In the foot of a toy robot the motor lies lengthwise, and this gear turns its drive through 90 degrees. Datum: the point where the motor's axis crosses this gear's axis; x runs along this gear's axis.

- Shaft: 2 mm steel, fixed.
- Input: a nylon pinion on the motor's axis, 9 teeth, module 0.5, shifted 0.35. Its end is 3.7 mm from this gear's axis. Reduction: 32:9.
- Output: drives a 22-tooth gear of module 0.5, at 7.92 mm centres, lying from x = 2.7 to 4.7 mm. Reduction there: 22:9.
- Case: inner faces at x = ±4.8 mm, 19 mm across. A pad at x = -4.1 mm stands behind the input mesh.
- About 1,040 rpm running; 8.4 mN m stalled.
- No setting of the mesh at assembly.
- Two a robot, 400,000 a year.

Acetal on the nylon pinion gives an unlike pair, and it runs on the steel shaft with no bush. The bore is 2.1 mm.

The 32 crown teeth stand on a disc 1 mm thick. They lie between radii of 7.8 and 9 mm, where the motor's pinion reaches them, and are shaped to roll on it at each radius. The disc's back is at x = -4.05 mm, just off the case's pad. When the teeth push the disc away it leans on the pad and stays in mesh, so no shim is needed.

The output pinion sits at the other end, from 2.1 to 4.7 mm. It has 9 teeth, shifted by 0.35 to reduce undercut, and keeps 0.75 mm of wall between tooth root and bore. A sleeve of about 6 mm joins it to the disc and passes the motor pinion's end with 0.6 mm to spare.

With its short rear hub the gear is 9.45 mm long in a 9.6 mm case, so the case itself sets its place.

CAD program (CadQuery, mm):

```python
"""Crown gear. Its axis is z here and x in the brief; the datum and the direction are the same."""

import math
import cadquery as cq

DRAFT = 1.0
PIVOT_PLAY = 0.1
LEAD_IN = 0.3
MODULE = 0.5
PINION_TEETH = 9
CROWN_TEETH = 32
PINION_SHIFT = 0.35
BACKLASH = 0.06
SHAFT_D = 2
ADDENDUM = 1.1
PINION_ADDENDUM = 1.25
CROWN_R = (7.8, 9)
CROWN_X = (-4.75, -4.05, -3.05, -1.95, 4.7)
COMPOUND_FACE = 2


def tan(degrees):
    return math.tan(math.radians(degrees))


def cos(degrees):
    return math.cos(math.radians(degrees))


RUNNING = SHAFT_D + PIVOT_PLAY


def half_tooth(teeth, shift, r):
    """Half the angle that an involute tooth takes up at radius r, in radians."""
    involute = lambda a: math.tan(a) - a
    pitch = MODULE * teeth / 2
    thickness = MODULE * (math.pi / 2 + 2 * shift * tan(20)) - BACKLASH
    return thickness / 2 / pitch + involute(math.radians(20)) - involute(math.acos(min(pitch * cos(20) / r, 1)))


def spur(teeth, shift, start_z, length):
    """A gear, with a tooth on +x."""
    pitch = MODULE * teeth / 2
    root, tip = pitch + MODULE * (shift - 1.25), pitch + MODULE * min(ADDENDUM + shift, PINION_ADDENDUM)
    start = max(root + 0.1, pitch * cos(20))
    flank = [(r, half_tooth(teeth, shift, r)) for r in (root, start, (start + tip) / 2, tip)]
    outline = cq.Workplane("XY", origin=(0, 0, start_z))
    for k in range(teeth):
        middle = 2 * math.pi * k / teeth
        up = [(r * math.cos(middle - a), r * math.sin(middle - a)) for r, a in flank]
        down = [(r * math.cos(middle + a), r * math.sin(middle + a)) for r, a in flank[::-1]]
        outline = outline.moveTo(*up[0]) if k == 0 else outline.lineTo(*up[0])
        outline = (
            outline.lineTo(*up[1])
            .threePointArc(up[2], up[3])
            .lineTo(*down[0])
            .threePointArc(down[1], down[2])
            .lineTo(*down[3])
        )
    return outline.close().extrude(length)


def crown_section(r):
    """At each radius a rack tooth that rolls on the motor's pinion; z is measured from the pinion's axis."""
    rolling = r * PINION_TEETH / CROWN_TEETH
    slope = math.tan(math.acos(MODULE * PINION_TEETH / 2 * cos(20) / rolling))
    half = math.pi * r / CROWN_TEETH - rolling * half_tooth(PINION_TEETH, PINION_SHIFT, rolling) - BACKLASH
    low, high = CROWN_X[2] - 0.05, CROWN_X[3]
    return [(way * (half - slope * (z + rolling)), z) for way, z in ((-1, low), (1, low), (1, high), (-1, high))]


hub, back, roots, _, end = CROWN_X
step = end - COMPOUND_FACE - 0.6
rim = CROWN_R[1] + 0.15

body = (
    cq.Workplane("XZ")
    .polyline([
        (0, hub),
        (2.2, hub),
        (2.2, back),
        (rim, back),
        (rim, roots),
        (3 + tan(DRAFT) * (step - roots), roots),
        (3, step),
        (0, step),
    ])
    .close()
    .revolve(360, (0, 0, 0), (0, 1, 0))
)

crown_tooth = (
    cq.Workplane("YZ", origin=(CROWN_R[0], 0, 0))
    .polyline(crown_section(CROWN_R[0]))
    .close()
    .workplane(offset=CROWN_R[1] - CROWN_R[0])
    .polyline(crown_section(CROWN_R[1]))
    .close()
    .loft(ruled=True)
    .val()
)
crown = (
    cq.Workplane("XY")
    .polarArray(0, 0, 360, CROWN_TEETH)
    .eachpoint(lambda loc: crown_tooth.moved(loc))
)

bore = (
    cq.Workplane("XZ")
    .polyline([
        (0, end),
        (RUNNING / 2 + LEAD_IN, end),
        (RUNNING / 2, end - LEAD_IN),
        (RUNNING / 2, hub),
        (0, hub),
    ])
    .close()
    .revolve(360, (0, 0, 0), (0, 1, 0))
)

result = (
    body.union(crown)
    .union(spur(PINION_TEETH, PINION_SHIFT, step, end - step))
    .cut(bore)
)
```
